Spilt samples and wiping fluid run down the sloping control panel of a laboratory centrifuge. A seal behind the panel's fascia keeps them from the circuit board.
- Datum: the panel's centre, u to the right, v up the slope, mm.
- The fascia's outline is a trapezoid: 274.6 wide at v = 58 and 280 wide at v = −59.5.
- Round its back runs a flat land, 4.5 wide at the top edge and wider elsewhere.
- Bosses on the fascia stop it 0.7 from the housing's flat seat.
- The housing's opening is 226 x 90, centred. Screws pass through the seat at (±120, −12) and (±120, 44); they need sealing off too.
- The seal must stay on the fascia while that is offered up to the housing.
- Contact with water and 70% ethanol, 2 to 35 °C.
- We build 2,000 machines a year, with one seal each.

The gap is fixed at 0.7 mm by the bosses, so the thickness follows from the squeeze. Closed-cell foam 1 mm thick is pressed by 0.3 / 1 = 30%: enough to follow small unevenness in two moulded faces, with little force on the four screws. Closed cells don't soak up liquid.

The gasket is a single closed frame, cut from self-adhesive sheet with a steel-rule die. It has no joint that could leak, and the adhesive holds it to the fascia during assembly.

It follows the fascia's outline 0.25 mm inside the edge. The band is 4 mm wide all round, which leaves another 0.25 mm on the narrowest land, at the top. A band much narrower than 3 mm would be hard to cut and would stretch in handling.

Run along the outer edge, the frame encloses the housing's opening and all four screw holes, so the screws need no seals of their own.

The model, in build123d:

```python
"""Fascia gasket."""

from build123d import *

CUT = Mode.SUBTRACT
FASCIA_TOP = 58
FASCIA_FOOT = -59.5
FASCIA_HALF = (137.3, 140)
GASKET_W = 4
GASKET_T = 1


def fascia_outline(foot, more=0):
    top, low = (half + more for half in FASCIA_HALF)
    return [(-low, foot), (low, foot), (top, FASCIA_TOP + more), (-top, FASCIA_TOP + more)]


def gasket_outlines():
    return [fascia_outline(FASCIA_FOOT + inset, -inset) for inset in (0.25, 0.25 + GASKET_W)]


# Self-adhesive closed-cell foam, drawn free
with BuildPart() as gasket:
    with BuildSketch():
        for corners, mode in zip(gasket_outlines(), (Mode.ADD, CUT)):
            Polygon(*corners, align=None, mode=mode)
    extrude(amount=GASKET_T)

result = gasket.part
```
